We need the wheel body for a robot vacuum's drive, two to a cleaner and 200,000 a year. Datum is the wheel's middle plane, positive outward.

It goes on a 3 mm steel axle, knurled, whose end is at +2 mm. The gear case's face is at -9. From that face a dust ring, 7.2 mm inside and 9.8 outside, stands out to -4.5, and the wheel has to run round it without touching.

A soft TPE tyre is stretched on: 12 mm wide, 40 mm outside, 34.2 mm inside as moulded, with a groove in the middle of its bore 0.5 mm deep. It must not walk off when the cleaner turns on the spot. One wheel can carry 56 N when someone leans on the cleaner, and must pass 0.07 N m. The floor may be wet.

Wet floors rule out nylon here, because it swells and would loosen on the axle. Acetal keeps its size, and it moulds in one shot.

The rim is 35 mm across, so the tyre is stretched by about 2 %. A ridge 0.5 mm high round the middle fits the tyre's groove and stops it from walking sideways.

The hub reaches inward to -8.5, half a millimetre off the case, and is about 6.3 mm across, so it passes through the dust ring with some 0.5 to spare. The 2.98 mm bore is 10.5 long and blind: the wheel is pressed on until it meets the axle's end. The knurl takes the torque, so the press is only 0.02 tight.

A pocket in the hub's outer end leaves 1.5 mm behind the bore and avoids a thick lump. Hub and rim are joined by a 1.6 mm web with six 7.2 mm holes. The web is in the middle, where the mould parts.

The part in build123d (millimetres):

```python
"""Wheel. +z points outward; the ridge round the rim keeps the tyre on, and the blind bore stops on the axle's end."""

import math
from build123d import *

RIB_DRAFT = 0.5
WHEEL_Y = 87
WHEEL_W = 12
WHEEL_RIM_R = 17.5
SPOKES = 6
CASE_Y = 69
CASE_HALF = 9
AXLE_D = 3
AXLE_OUT = 20
AXLE_GRIP_D = 2.98
CUT = Mode.SUBTRACT


def tan(degrees):
    return math.tan(math.radians(degrees))


def outline(corners, plane=Plane.XY):
    """A sketch through corners (u, v); a third number rounds that corner."""
    with BuildSketch(plane) as sketch:
        Polygon(*[corner[:2] for corner in corners], align=None)
        for u, v, radius in (corner for corner in corners if len(corner) == 3):
            fillet(sketch.vertices().sort_by_distance((u, v, 0))[0], radius)
    return sketch.sketch


def turned(corners, arc=360):
    """A profile (r, z) revolved about z, evenly to both sides of +x."""
    with BuildPart() as body:
        revolve(outline(corners, Plane.XZ.rotated((0, 0, -arc / 2))), Axis.Z, arc)
    return body.part


def pin(d, z0, z1, at=(0, 0), draft=RIB_DRAFT):
    """A round boss or hole, d across at z0 and narrowing toward z1."""
    tip = d / 2 - abs(z1 - z0) * tan(draft)
    return turned([(0, z0), (d / 2, z0), (tip, z1), (0, z1)]).moved(Location((*at, 0)))


def bore(d, z0, z1, at=(0, 0), lead=0.3, draft=0):
    """A seat or small hole from z0 to z1, with a lead-in at z0."""
    way, end = 1 if z1 > z0 else -1, d / 2 - abs(z1 - z0) * tan(draft)
    return turned([(0, z0), (d / 2 + lead, z0), (d / 2, z0 + way * lead), (end, z1), (0, z1)]).moved(Location((*at, 0)))


half, r = WHEEL_W / 2, WHEEL_RIM_R
nose, end = CASE_Y + CASE_HALF + 0.5 - WHEEL_Y, CASE_Y + AXLE_OUT - WHEEL_Y
side = [(3.25, 0.8), (r - 1.5, 0.8), (r - 1.4, half), (r - 0.1, half), (r, 1.2), (r + 0.5, 0.7)]
with BuildPart() as wheel:
    add(turned([(0, half), (3.15, half), *side, *[(x, -z) for x, z in side[::-1]], (3.1, nose), (0, nose)]))
    with PolarLocations(10.5, SPOKES):
        Cylinder(3.6, WHEEL_W, mode=CUT)
    add(bore(AXLE_GRIP_D, nose, end), mode=CUT)
    add(pin(AXLE_D + 0.6, half, end + 1.5), mode=CUT)

result = wheel.part
```
